Job: close the line and neutral holes of a mains outlet, open for a plug, and stay shut for a nail in one hole. 900,000 a year.

Datum: the outlet's centre, at a height 2.5 mm above the deck on which the part slides along y.

- Holes 4.8 mm and pins 4 mm across, with a slight step where their insulating sleeve ends, at x = ±9.5, y = 0; the earth pin passes at y = -5.
- Recess underside at z = 6.0.
- A track 5.2 mm wide, with ribs up to z = 0.3, guides the part along y.
- Stop at y = -1.2. A wall at y = -2.5 closes the space in front of the live holes.
- A rail at y = 12.45 seats a spring, 3.2 mm outside and 15 mm long when free, which pushes the part toward -y.
- Catches 0.6 mm high stand on the deck from y = 3.2 to 4.7, beyond x = ±9.5. A part tipped by one-sided pressure must strike them.
- Friction up to 0.35.

Even pressure has to slide it and one-sided pressure has to tip it, so the shutter rests on a round barrel of 2.5 mm radius midway between two ramps. It is moulded in PA6 V0, which slides well, in a multi-cavity mould with a side core for the spring's bore.

The ramps are 7 mm wide and stand at 50°. They would jam only at a friction of tan 25° = 0.47. At rest their noses lie 0.15 mm behind the front wall, so no wire gets past. A pin pushes them back 4.35 mm, and the barrel allows 5 mm before it meets the rail.

The ramps' undersides are 1.6 mm above the deck and pass 1 mm over the catches when level. The top falls by 7° to both ends, which leaves room to tip, and a central fin under the recess stops the part from lifting.

The bore is 3.5 mm wide and leaves a 1 mm floor for the spring. Chamfered noses ride over the steps of the pins' sleeves on the way out.

The part in FreeCAD (millimetres):

```python
"""Shutter. Two pins wedge it aside; one alone tips it on its barrel, in front of a catch. The origin lies on the barrel's axis."""

import FreeCAD as App
import Part
from FreeCAD import Vector
from math import asin, atan, degrees, hypot, radians, tan

PIN_SPACING = 19
EARTH_OFFSET = 5
WELL_WIDTH = 21.5
WELL_DEPTH = 17.5
POLE_X = PIN_SPACING / 2
LIVE_HOLES = [(POLE_X, 0), (-POLE_X, 0)]  # line, neutral
HEIGHT = 40
WELL_WALL = 1.5
RIB = 1.3
DRAFT = 1
RIB_DRAFT = 0.5
PLAY = 0.2
WELL_UNDER_Z = HEIGHT - WELL_DEPTH - WELL_WALL
DECK_Z = 12.5
POCKET_END = 2.5
RAIL_Y = WELL_WIDTH / 2 + WELL_WALL + PLAY
RAMP_WIDTH, RAMP_BACK, RAMP_UNDER, RAMP_ANGLE = 7, 3, 0.9, 50
NOSE_GAP, NOSE_CHAMFER, NOSE_ANGLE, YOKE_FRONT, YOKE_UNDER, TRAVEL = 0.15, 0.4, 30, 0.5, 0.9, 5
BARREL_R, BARREL_BORE, BARREL_FLOOR = 2.5, 3.5, 1
SHUTTER_Z = DECK_Z + BARREL_R  # the axis of barrel and spring, about which it tilts
SHUTTER_HALF = POLE_X + RAMP_WIDTH / 2
RIDGE = WELL_UNDER_Z - PLAY - SHUTTER_Z
NOSE_Y, NOSE_Z = NOSE_GAP - POCKET_END, NOSE_CHAMFER / tan(radians(NOSE_ANGLE)) - RAMP_UNDER
STOP_Y = POCKET_END + RIB - EARTH_OFFSET
BARREL_END = RAIL_Y - TRAVEL
SPRING_Y = STOP_Y + BARREL_FLOOR
TILT = degrees(asin(BARREL_R / hypot(SHUTTER_HALF, RAMP_UNDER)) - atan(RAMP_UNDER / SHUTTER_HALF))


def drafted_block(width, depth, height, draft, base):
    """Block that stands centred on base and narrows upwards on all four sides."""
    x, y = width / 2, depth / 2
    inset = height * tan(radians(draft))
    block = Part.makeWedge(-x, 0, -y, inset - y, inset - x, x, height, y, y - inset, x - inset)
    block.rotate(Vector(0, 0, 0), Vector(1, 0, 0), 90)
    return block.translated(base)


def prism(points, direction):
    """Closed polygon, extruded."""
    return Part.Face(Part.makePolygon(points + points[:1])).extrude(direction)


crest = NOSE_Y + (RIDGE - NOSE_Z) / tan(radians(RAMP_ANGLE))
blocks = [
    drafted_block(RAMP_WIDTH, 2 * RAMP_BACK, RAMP_UNDER + RIDGE, DRAFT, Vector(x, y, -RAMP_UNDER))
    for x, y in LIVE_HOLES
]

# ramps; their noses are chamfered below, to ride over the step of a pin's sleeve
ramps = prism(
    [
        Vector(-SHUTTER_HALF, y, z)
        for y, z in [
            (-RAMP_BACK, -RAMP_UNDER),
            (NOSE_Y + NOSE_CHAMFER, -RAMP_UNDER),
            (NOSE_Y, NOSE_Z),
            (crest, RIDGE),
            (-RAMP_BACK, RIDGE),
        ]
    ],
    Vector(2 * SHUTTER_HALF, 0, 0),
)
blocks = [block.cut(ramps) for block in blocks]

# yoke, which bridges the track
yoke = drafted_block(
    PIN_SPACING - RAMP_WIDTH + 2 * PLAY,
    RAMP_BACK - YOKE_FRONT,
    RIDGE - YOKE_UNDER,
    DRAFT,
    Vector(0, (YOKE_FRONT + RAMP_BACK) / 2, YOKE_UNDER),
)

# barrel
lower_left = Vector(-BARREL_R, STOP_Y, 0)
lower_right = Vector(BARREL_R, STOP_Y, 0)
upper_right = Vector(BARREL_R, STOP_Y, YOKE_UNDER)
upper_left = Vector(-BARREL_R, STOP_Y, YOKE_UNDER)
outline = Part.Wire([
    Part.Arc(lower_left, Vector(0, STOP_Y, -BARREL_R), lower_right).toShape(),
    Part.LineSegment(lower_right, upper_right).toShape(),
    Part.Arc(upper_right, Vector(0, STOP_Y, YOKE_UNDER + BARREL_R), upper_left).toShape(),
    Part.LineSegment(upper_left, lower_left).toShape(),
])
barrel = Part.Face(outline).extrude(Vector(0, BARREL_END - STOP_Y, 0))

# a fin runs under the well and keeps it level
fin = drafted_block(
    RIB,
    BARREL_END - STOP_Y,
    RIDGE - BARREL_R,
    RIB_DRAFT,
    Vector(0, (STOP_Y + BARREL_END) / 2, BARREL_R),
)
shutter = yoke.multiFuse(blocks + [barrel, fin])

# the top falls to both ends, so that it can tip
end_z = RIDGE - SHUTTER_HALF * tan(radians(TILT))
top = prism(
    [
        Vector(x, -BARREL_END, z)
        for x, z in [
            (-SHUTTER_HALF, end_z),
            (0, RIDGE),
            (SHUTTER_HALF, end_z),
            (SHUTTER_HALF, RIDGE + 1),
            (-SHUTTER_HALF, RIDGE + 1),
        ]
    ],
    Vector(0, 2 * BARREL_END, 0),
)

# bore that holds the spring
bore_depth = BARREL_END - SPRING_Y
bore = Part.makeCone(
    BARREL_BORE / 2,
    BARREL_BORE / 2 - bore_depth * tan(radians(RIB_DRAFT)),
    bore_depth,
    Vector(0, BARREL_END, 0),
    Vector(0, -1, 0),
)

result = shutter.cut(top).cut(bore).removeSplitter()
Part.show(result)
```
